This is the battery hatch on top of a survey drone's nose; it comes off at every battery change. x runs forward, y to port, z up from the ground.

- Opening: x 335 to 726, its lower edge straight from z 274 at the rear to z 238 at the front, corners of radius 22 mm.
- Outside flush with the fuselage, whose half width and crown are 86 and z 319 at x 293, 80 and 308 at x 430, 71 and 293 at x 552, 61 and 278 at x 655, 51 and 264 at x 737.
- It lies on foam tape 1.5 mm thick and 4 mm wide, which starts 1 mm inside the opening's edge. The tape's bed is 2 mm under the fuselage's outside, and the tape should be squeezed by a quarter or more.
- Two turning catches press on the rear edge. Each has a nib 2 mm across and 0.45 mm high, at x 339, y ±43, which must lock it against turning.
- A hook bonded underneath holds the front edge.
- A lip bonded inside each long side, from x 366 to 662, hangs behind the sill of the opening, so that the foam can't spread the side.
- Suction up to 300 Pa; full sun and showers.
- 40 a year.

The hatch is a light curved panel that gets handled in the field, so it should be tough rather than stiff. I vacuum-form it from black polycarbonate. Forty a year justify one simple forming tool, but not an injection mould.

The wall is 1 mm. With the seal's bed 2 mm down, that leaves 1 mm for tape of 1.5 mm, so the foam is squeezed by a third. The long sides are too limp to hold that by themselves; their lips do. Suction is small: 300 Pa on about 0.39 by 0.14 m is 16 N, spread between the front hook and two catches.

The edge is trimmed 0.5 mm inside the opening all round, with corners of 21.5 mm so that the gap stays even. Two holes of 2.2 mm near the rear edge take the catches' 2 mm nibs. A nib that has dropped in can't turn out under vibration until the catch is lifted.

Left open, the holes would let rain in: they go right through and reach x 340, just where the tape under them ends, so no foam is left to seal inward of them. I therefore stick a 6 mm disc of self-adhesive polyester film, 0.1 mm thick, under each hole. The nib is only 0.45 mm high and doesn't reach it through the 1 mm wall.

CAD program (CadQuery, mm):

```python
"""Hatch."""

import math
import cadquery as cq

BOND = 0.1  # glue line
BODY_WALL = 1.0
SEAM_X, CONE_X, NOSE_X, CONE_END = 293, -200, 828, -272
BODY_DRAFT = 0.022  # slope of keel and crown, for the tools of the two halves
BODY = [(CONE_END - 1, 29.5, 249, 278, 307, 2), (-245, 44, 245, 278, 314, 2.2), (CONE_X, 58, 234, 278, 319, 2.6), (-110, 68, 214, 268, 321, 2.8), (0, 76, 194, 260, 323, 3),
        (110, 83, 179, 254, 323, 3), (230, 87, 170, 251, 321, 3), (SEAM_X, 86, 170, 250, 319, 3), (430, 80, 171, 244, 308, 3), (552, 71, 173, 235, 293, 2.9),
        (655, 61, 175, 226, 278, 2.7), (737, 51, 178, 219, 264, 2.5), (780, 43, 181, 214, 254, 2.3), (810, 33, 185, 210, 242, 2.1), (NOSE_X, 24, 188, 207, 231, 2)]
HATCH = [(726, 238), (590, 250), (455, 263), (335, 274)]  # x, z of its lower edge
HATCH_CORNER = 22
HATCH_GAP = 0.5
CATCH_AT = (326, 43)
CATCH_NIB = 13
NIB_HOLE = 2.2  # closed from below by a disc of film


def faired(rows):
    """A function that runs smoothly through the rows without overshoot, and straight on past the ends."""
    at, values = [r[0] for r in rows], [r[1:] for r in rows]
    steps = [b - a for a, b in zip(at, at[1:])]
    rates = [[(v - u) / h for u, v in zip(a, b)] for a, b, h in zip(values, values[1:], steps)]
    inner = [[3 * (g + h) / ((g + 2 * h) / p + (2 * g + h) / q) if p * q > 0 else 0 for p, q in zip(a, b)] for a, b, g, h in zip(rates, rates[1:], steps, steps[1:])]
    slopes = [rates[0], *inner, rates[-1]]

    def row(s):
        if not at[0] < s < at[-1]:
            k = -1 if s >= at[-1] else 0
            return [v + p * (s - at[k]) for v, p in zip(values[k], slopes[k])]
        k = sum(a <= s for a in at) - 1
        t, h = (s - at[k]) / steps[k], steps[k]
        return [(1 + 2 * t) * (1 - t) ** 2 * a + t * (1 - t) ** 2 * h * p + t * t * (3 - 2 * t) * b + t * t * (t - 1) * h * q for a, b, p, q in zip(values[k], values[k + 1], slopes[k], slopes[k + 1])]
    return row


def spaced(a, b, steps):
    return [a + (b - a) * k / steps for k in range(steps + 1)]


def spline(points):
    return cq.Edge.makeSpline(points, parameters=[float(k) for k in range(len(points))])


body_row = faired(BODY)


def oval(x, angle, half, low, mid, high, full):
    """A point of a full oval across x, at an angle from its lowest point toward +y."""
    s, c = math.sin(angle), -math.cos(angle)
    h = high - mid if c > 0 else mid - low
    r = (abs(s) ** full + abs(c) ** full) ** (-1 / full)
    return cq.Vector(x, half * r * s, mid + h * r * c)


def body_point(x, t, seam=0.8 * BOND):
    half, low, mid, high, full = body_row(x)
    p = oval(x, math.pi * t, half + BOND - seam, low, mid, high, full)
    return p + cq.Vector(0, seam, BODY_DRAFT * abs(p.y) * math.cos(math.pi * t) ** 3)


def solve(f, a, b):
    """Where f changes its sign between a and b."""
    rising = f(b) > 0
    for _ in range(24):
        m = (a + b) / 2
        a, b = (a, m) if (f(m) > 0) == rising else (m, b)
    return (a + b) / 2


def body_top(x, y):
    return body_point(x, solve(lambda t: body_point(x, t).y - y, 0.5, 1))


def body_place(x, y):
    z_dir = (body_top(x + 1, y) - body_top(x - 1, y)).cross(body_top(x, y + 1) - body_top(x, y - 1)).normalized()
    x_dir = cq.Vector(1, 0, 0) - z_dir * z_dir.x
    return cq.Plane(body_top(x, y), x_dir, z_dir)


CATCH = body_place(*CATCH_AT)


def hatch_point(x, t, depth=0.0):
    """The point that lies depth under the outside."""
    p = body_point(x, t, 0)
    if not depth:
        return p
    inward = cq.Vector(1, 0, 0).cross(body_point(x, t + 0.002, 0) - body_point(x, t - 0.002, 0)).normalized()
    slope = inward.dot(body_point(x + 0.5, t, 0) - body_point(x - 0.5, t, 0))
    return p + inward * (depth * math.hypot(1, min(abs(slope), 1)))


def hatch_section(x):
    """The closed outline of the wall across x, from side to side over the crown."""
    outside = [hatch_point(x, t) for t in spaced(0.5, 1.5, 24)]
    inside = [hatch_point(x, t, BODY_WALL) for t in spaced(1.5, 0.5, 24)]
    return cq.Wire.assembleEdges([
        spline(outside),
        cq.Edge.makeLine(outside[-1], inside[0]),
        spline(inside),
        cq.Edge.makeLine(inside[-1], outside[0]),
    ])


def hatch_opening(gap=0.0):
    (front, front_z), (rear, rear_z) = HATCH[0], HATCH[-1]
    return (
        cq.Workplane("XZ")
        .polyline([(front - gap, front_z + gap), (front - gap, 400), (rear + gap, 400), (rear + gap, rear_z + gap)])
        .close()
        .extrude(100, both=True)
        .edges("|Y")
        .fillet(HATCH_CORNER - gap)
    )


HATCH_STATIONS = spaced(HATCH[-1][0] - 6, HATCH[0][0] + 6, 10)

shell = cq.Solid.makeLoft([hatch_section(x) for x in HATCH_STATIONS])
nib_hole = cq.Workplane(CATCH).workplane(offset=-3).center(CATCH_NIB, 0).circle(NIB_HOLE / 2).extrude(5)

lid = (
    cq.Workplane(obj=shell)
    .intersect(hatch_opening(HATCH_GAP))
    .cut(nib_hole)
    .cut(nib_hole.mirror("XZ"))
)

result = lid
```
